- Connects a stainless pipe elbow to the outlet of a slurry pump, so that the discharge pipe can be taken off.
- Datum: centre of the outlet.
- Pump side: cast face 94 mm wide and 66 mm high, bore 46 mm. Four M8 threads at ±38 mm across and ±19 mm up, each 18 mm deep. A 2 mm rubber gasket lies between.
- Pipe side: elbow 60.3 mm outside with a 3 mm wall, its end square to the flange. It is joined for good.
- Screw heads are 13 mm across and must be reached beside the pipe.
- Pressure: 3.5 bar. Stones up to 25 mm pass through.
- Needed: 50 a year.

The piece is a flat adaptor between a cast face and a pipe, so a laser-cut plate is enough. Stainless 304 welds directly to the elbow. I choose 10 mm to keep the gasket face stiff while the pipe is welded on.

The bore is 50 mm, between the pump's 46 and the pipe's 54.3 mm. The passage widens in the direction of flow, with no ledge facing the stones, and the pipe's end rests fully on the plate.

Four 9 mm holes match the M8 threads. They lie 42.5 mm from the centre; after the pipe's radius and half a screw head, 5.8 mm remain for the weld. The outline is 94 × 70 mm with 8 mm corners.

Even if pressure acted on the whole plate, 0.35 × 94 × 70 = 2.3 kN, each screw would carry under 0.6 kN.

The model, in build123d:

```python
"""Discharge flange."""

from build123d import *

CLEAR = {3: 3.4, 4: 4.5, 5: 5.5, 6: 6.6, 8: 9, 10: 11, 12: 13.5, 16: 17.5}  # ISO 273 medium
OUTLET_BORE = 46
OUTLET_FLANGE = (94, 66)
OUTLET_BOLTS = (76, 38)
FLANGE_T = 10


def grid_of(length, width, centre=(0, 0)):
    return [(centre[0] + i * length / 2, centre[1] + j * width / 2) for i in (-1, 1) for j in (-1, 1)]


def holes(points, d):
    with Locations(*points):
        Circle(d / 2, mode=Mode.SUBTRACT)


OUTLET_HOLES = grid_of(*OUTLET_BOLTS)
thickness = FLANGE_T

with BuildPart() as plate:
    with BuildSketch():
        RectangleRounded(OUTLET_FLANGE[0], OUTLET_FLANGE[1] + 4, 8)
        holes([(0, 0)], OUTLET_BORE + 4)
        holes(OUTLET_HOLES, CLEAR[8])
    extrude(amount=thickness)

result = plate.part
```
